A spraying drone carries its liquid at its centre, in a tank that lifts out through the roof.

Datum: the tank's centre in plan; x forward, mm.
- At least 90 l, drained to the last litre through a spigot of 24.4 diameter at the bottom centre.
- Filler neck: 119.4 diameter, top centre.
- Bulkheads: at x ±316, up to 254 above the tank's base.
- Roof opening: half width about 228 at x −290, 279 at x −30, 302 at x 230.
- It rests on two foam strips, 60 wide and 370 long, at x ±130, inside a tray 595 × 475 whose lips reach 28 above its base.
- Below the base there is a 190 hole for a sump.
- Two 38 straps go round it at x ±200.
- Full landings at 4.7 g; farm chemicals; sunlight through windows.
- 30 a year.

Farm chemicals and small numbers point to rotationally moulded HDPE, which makes a seamless hollow body from a simple two-part mould.

The tank is 600 × 480 × 362 mm with a 4 mm wall, and holds about 93 l. Upright corners of 80 mm radius let it pass the roof opening where that narrows toward the rear, but only if it is drawn some 30 mm forward once its base is above the bulkheads: at x −220 tank and opening are both about 240 mm to a side, and straight up the corners would touch. They also help the powder coat the corners evenly, as do the 50 mm radii along top and bottom. From mid-height the sides lean in by 2° both ways, so each mould half draws off.

In a 4.7 g landing the liquid presses on the floor with 1,000 × 9.81 × 0.35 × 4.7 = 16 kPa. Two grooves, 9 mm deep, stiffen the floor and two more the roof. A conical sump, 40 mm deep, gathers the last of the liquid over a 25 mm outlet. The outlet and the 120 mm filler hole are cut after moulding.

CAD program (CadQuery, mm):

```python
"""Tank."""

import math

import cadquery as cq

TANK_L, TANK_W, TANK_H, TANK_R, TANK_EDGE, TANK_WALL, TANK_DRAFT = 600, 480, 362, 80, 50, 4, 2  # it lifts out through the canopy's opening
TANK_RIB_Y, TANK_RIB_L, TANK_RIB_R, TANK_RIB_DEPTH = 140, 400, 20, 9
SUMP_D, SUMP_TIP, SUMP_H, DRAIN_D, FILLER_X, FILLER_D = 170, 90, 40, 25, 0, 120


def tank_body(wall=0):
    r, end = TANK_RIB_R + wall, TANK_RIB_L / 2
    mid = r * math.sqrt(0.5)
    rib = (
        cq.Workplane("XY")
        .moveTo(-end - r, 0)
        .threePointArc((-end - mid, mid), (-end, r))
        .lineTo(end, r)
        .threePointArc((end + mid, mid), (end + r, 0))
        .close()
        .revolve(360, (0, 0, 0), (1, 0, 0))
    )

    outline = cq.Sketch().rect(TANK_L - 2 * wall, TANK_W - 2 * wall).vertices().fillet(TANK_R - wall)
    tank = (
        cq.Workplane("XY", origin=(0, 0, TANK_H / 2))
        .placeSketch(outline)
        .extrude(TANK_H / 2 - wall, taper=TANK_DRAFT)
        .mirror("XY", (0, 0, TANK_H / 2), union=True)
        .faces("<Z or >Z")
        .edges()
        .fillet(TANK_EDGE - wall)
    )

    sump = cq.Solid.makeCone(
        SUMP_TIP / 2 - 0.41 * wall, SUMP_D / 2 - 0.41 * wall, SUMP_H, pnt=cq.Vector(0, 0, wall - SUMP_H)
    )
    tank = tank.union(cq.Workplane(obj=sump))
    tank = tank.edges(cq.selectors.NearestToPointSelector((0, 0, wall))).fillet(16 + wall)
    tank = tank.faces("<Z").edges().fillet(16 - wall)

    for side in (-1, 1):
        for z in (TANK_RIB_DEPTH - TANK_RIB_R, TANK_H + TANK_RIB_R - TANK_RIB_DEPTH):
            tank = tank.cut(rib.translate((0, side * TANK_RIB_Y, z)))

    def on_rib_rim(e):
        c = e.Center()
        level = min(abs(c.z - wall), abs(c.z - (TANK_H - wall))) < 0.01
        return level and abs(abs(c.y) - TANK_RIB_Y) < TANK_RIB_R

    return tank.edges().filter(on_rib_rim).fillet(12 - wall)


filler = cq.Workplane("XY", origin=(FILLER_X, 0, TANK_H)).cylinder(30, FILLER_D / 2)
drain = cq.Workplane("XY", origin=(0, 0, -SUMP_H)).cylinder(20, DRAIN_D / 2)

result = tank_body().cut(tank_body(TANK_WALL)).cut(filler).cut(drain)
```
